- A short pivot is wanted for the outside of a breaker's side plates. One pair carries the handle lever; the other guides two sliding links.
- Side plate: 1.52 mm thick, with a 3.1 mm hole.
- The moving part is also 1.52 mm thick. It has a 4.1 mm bore (lever) or a 4.2 mm slot (link), must run freely and must not come off.
- Outside, the next pole's casing stands 3.48 mm from the plate.
- Inside, the end of a moving toggle pin sweeps across the lever's pivot, 0.99 mm from the plate.
- Worst load, at the lever: 292 N from the main springs and 60 N from the hand, on two pivots, make at most 176 N each.
- 10,000 operations, greased, at up to 40 °C around the breaker.
- Four per breaker, 400,000 a year.

There are 3.48 mm outside the plate and 0.99 mm inside, too little for a screw and nut. A headed stud, staked from within, fits. It is cold headed from C10C and zinc plated.

- **Shank:** 4 mm in diameter and 1.9 mm long, which gives a 1.52 mm lever or link 0.38 mm of side play.
- **Head:** 6.5 mm across, to retain a part with a 4.2 mm slot, and 1.2 mm high. It stays 0.38 mm from the next casing.
- **Tail:** 3 mm in diameter, staked to 4.5 x 0.6 mm. The toggle pin passes it with 0.39 mm to spare. The shoulder bears on the plate, so staking cannot clamp the lever.
- **Strength:** 176 N acts 0.94 mm from the plate, so the tail sees 165 / 2.65 = 62 MPa. Pressure in the lever's bore is 176 / (4 x 1.52) = 29 MPa. With grease, the stud can stay unhardened, which also keeps the tail soft for staking.

CAD program (build123d, mm):

```python
"""Lever stud."""

from build123d import *

V = Vector  # a point of the side view, (x, z)
SIDE = Plane.XZ
SHEET = 1.52
PIN_D = 4
TAIL_D = 3
STAKE_D = 4.5
STAKE_H = 0.6
HEAD_D = 6.5
HEAD_H = 1.2
FRAME_Y = 14
LEVER_Y = 15.7
STUD_L = LEVER_Y - FRAME_Y + 0.2


def outline(*corners):
    """A face from corners: a point, (x, y), (x, y, radius) or (point, radius)."""
    corners = [(c.X, c.Y) if isinstance(c, V) else (c[0].X, c[0].Y, c[1]) if isinstance(c[0], V) else c for c in corners]
    with BuildSketch() as face:
        Polygon(*[c[:2] for c in corners], align=None)
        for x, y, radius in (c for c in corners if len(c) == 3 and c[2]):
            fillet(face.vertices().sort_by_distance((x, y, 0))[0], radius)
    return face.sketch


def lathe(*profile):
    """Revolves (diameter, z) corners about z."""
    face = outline((0, profile[0][1]), *[(d / 2, *rest) for d, *rest in profile], (0, profile[-1][1]))
    revolve(SIDE * face, Axis.Z)


def tail(shoulder, sheet, staked):
    """The end of a pin, from its shoulder through a sheet: staked, or as headed."""
    out = shoulder + sheet
    end = [(TAIL_D, out), (STAKE_D, out), (STAKE_D, out + STAKE_H)] if staked else [(TAIL_D, out + STAKE_H * (STAKE_D / TAIL_D) ** 2)]
    return [(PIN_D, shoulder), (TAIL_D, shoulder), *end]


staked = True
length = STUD_L
staked = staked

with BuildPart() as pin:
    lathe((HEAD_D, -HEAD_H), (HEAD_D, 0), (PIN_D, 0), *tail(length, SHEET, staked))

result = pin.part
```
